The head of a hand-guided sack manipulator turns endlessly on this shaft, inside a fixed bearing housing whose upper shoulder is the datum. The head's underside, 46 mm above, has a recess 148.1 mm across and 2 mm deep with eight M10 threads on a 120 mm circle; below come a seal of 75 mm bore (5 mm above to 5 mm below the datum), two opposed taper roller bearings 65 x 100 x 23 mm with back faces 7 and 179 mm down, a 0.5 mm shield, an M65x2 locknut 16 mm high and, at 200 mm, a rotary union's M39x1.5 stem, 16 mm long. A 10 mm air tube and a 9 mm cable pass up the middle, fixed screw heads stand 9.3 mm above the datum on a 118 mm circle, the arm tilts the shaft with 2.2 kN·m, and 60 are needed a year.

The tilt passes from the head through the flange into the shaft, and the two bearings take it as a pair of opposite side forces, so flange and shaft are one piece of C45, turned from bar. A welded flange could distort the seats. Both seats are ground in one holding to 64.985 mm, so the cones slide and the nut can set them. Between them the shaft drops to 64 mm, where 2.2 kN·m over 25,100 mm³ gives 88 MPa. The corner between the upper seat and its 75 mm shoulder has a radius of 1 mm, which clears the cone's own rounded edge. A wheel cannot grind a sharp corner, and one would notch the shaft where the tilt is greatest.

The flange is 148 mm across, to centre in the recess, and 32 mm thick. Its eight screws see at most 4 x 2,200 / (8 x 0.12) = 9.2 kN each. Their heads sink into counterbores 18 mm wide and 11 mm deep, because standing proud they would strike the fixed screws below.

A 25 mm bore passes tube and cable side by side, 19 mm together. It opens to the M39 thread at the foot. A relief ahead of the M65 thread lies inside the lower cone, so the nut can push the cone up freely.

The part in build123d (millimetres):

```python
"""Slew spindle. One piece with its flange, upside down; it is screwed under the head, and no weld touches it."""

from math import cos, hypot, radians, sin
from build123d import *

CLEAR = {4: 4.5, 5: 5.5, 6: 6.6, 8: 9, 10: 11, 12: 13.5, 20: 22}
CONE_PLAY = 0.015  # g6: a taper cone turns with its load, so it slides on its spindle and the nut can set it
PLATE_T = 60
FOOT_T = 30
FOOT_TOP = PLATE_T + FOOT_T
COLUMN_L = 870
COLUMN_TOP = FOOT_TOP + COLUMN_L
FLANGE_T = 12
NECK_L = 162
NECK_Z = COLUMN_TOP + 2 * FLANGE_T
DISC_Z = NECK_Z + NECK_L
SLEW_BEARING = (65, 100, 23)
SLEW_SEAL = (75, 100, 10)
SLEW_UPPER, SLEW_LOWER, SLEW_END, SLEW_BORE = 7, 179, 200, 25  # the cones' back faces, and the spindle's end
SEAT_RADIUS = 1  # in the corner behind the upper cone, whose own rounded edge clears it
SPINDLE_FLANGE_D, SPINDLE_FLANGE_AT, SPINDLE_RECESS, SPINDLE_PCD, SPINDLE_SCREWS, SPINDLE_SINK = 148, -16, 2, 120, 8, (18, 11)
UNION_THREAD, UNION_DEPTH = 39, 16
BRACKET_Z = 1192
WORLD = Location()
LOW = (Align.CENTER, Align.CENTER, Align.MIN)
CUT = Mode.SUBTRACT


def cone_seat(d):
    return d - CONE_PLAY


def circle_of(pcd, count, start=0):
    return [(pcd / 2 * cos(radians(start + 360 * k / count)), pcd / 2 * sin(radians(start + 360 * k / count))) for k in range(count)]


def polygon(points, plane=Plane.XY):
    with BuildSketch(plane) as sketch:
        with BuildLine():
            Polyline(*points, close=True)
        make_face()
    return sketch.sketch


def lathe_section(outside, inside=None, edge=0.5):
    """Half the section of a turned piece. Each side is z, diameter, z, diameter ... z from the bottom up; every edge that stands out is chamfered, but not a groove's."""
    def side(run, sign):
        z, d = run[::2], run[1::2]
        groove = [0 < k < len(d) - 1 and sign * d[k] < min(sign * d[k - 1], sign * d[k + 1]) for k in range(len(d))]
        points = []
        for k, size in enumerate(d):
            for end, other, way in ((z[k], k - 1, 1), (z[k + 1], k + 1, -1)):
                step = sign * (size - d[other]) / 2 if 0 <= other < len(d) else 9
                if size and step > 0 and not (0 <= other < len(d) and groove[other]):
                    c = min(edge, step / 2 if step > 0.6 else step)
                    points += [(size / 2 - sign * c, end), (size / 2, end + way * c)][::way]
                else:
                    points.append((size / 2, end))
        return [p for p, q in zip(points, [None, *points]) if q is None or hypot(p[0] - q[0], p[1] - q[1]) > 1e-6]
    return polygon(side(outside, 1) + side(inside or (outside[0], 0, outside[-1]), -1)[::-1], Plane.XZ)


def boss(d, z0, z1, at=((0, 0),), on=WORLD, mode=Mode.ADD):
    with Locations(*[on * Pos(x, y, z0) for x, y in at]):
        Cylinder(d / 2, z1 - z0, align=LOW, mode=mode)


def hole(d, z0, z1, at=((0, 0),), on=WORLD):
    boss(d, z0, z1, at, on, CUT)


SPINDLE_HOLES = circle_of(SPINDLE_PCD, SPINDLE_SCREWS, 180 / SPINDLE_SCREWS)
SPINDLE_TOP, SLEW_THREAD_AT = DISC_Z - BRACKET_Z - SPINDLE_RECESS, SLEW_LOWER - 1

d, _, width = SLEW_BEARING
union = SLEW_END - UNION_DEPTH
with BuildPart() as part:
    revolve(lathe_section(
        (SPINDLE_TOP, SPINDLE_FLANGE_D, SPINDLE_FLANGE_AT, SLEW_SEAL[0], SLEW_UPPER, cone_seat(d), SLEW_UPPER + width + 2, d - 1, SLEW_LOWER - width - 2, cone_seat(d),
         SLEW_THREAD_AT - 4, d - 3, SLEW_THREAD_AT, d, SLEW_END),
        (SPINDLE_TOP, SLEW_BORE, union - 8, UNION_THREAD + 1, union - 4, UNION_THREAD, SLEW_END), 1), Axis.Z)
    shoulder = part.edges().filter_by(GeomType.CIRCLE).filter_by_position(Axis.Z, SLEW_UPPER - 0.1, SLEW_UPPER + 0.1)
    fillet(shoulder.sort_by(SortBy.RADIUS)[0], SEAT_RADIUS)  # the inner edge, where the seat begins
    hole(CLEAR[10], SPINDLE_TOP, SPINDLE_FLANGE_AT, SPINDLE_HOLES)
    hole(SPINDLE_SINK[0], SPINDLE_FLANGE_AT - SPINDLE_SINK[1], SPINDLE_FLANGE_AT, SPINDLE_HOLES)

result = part.part
```
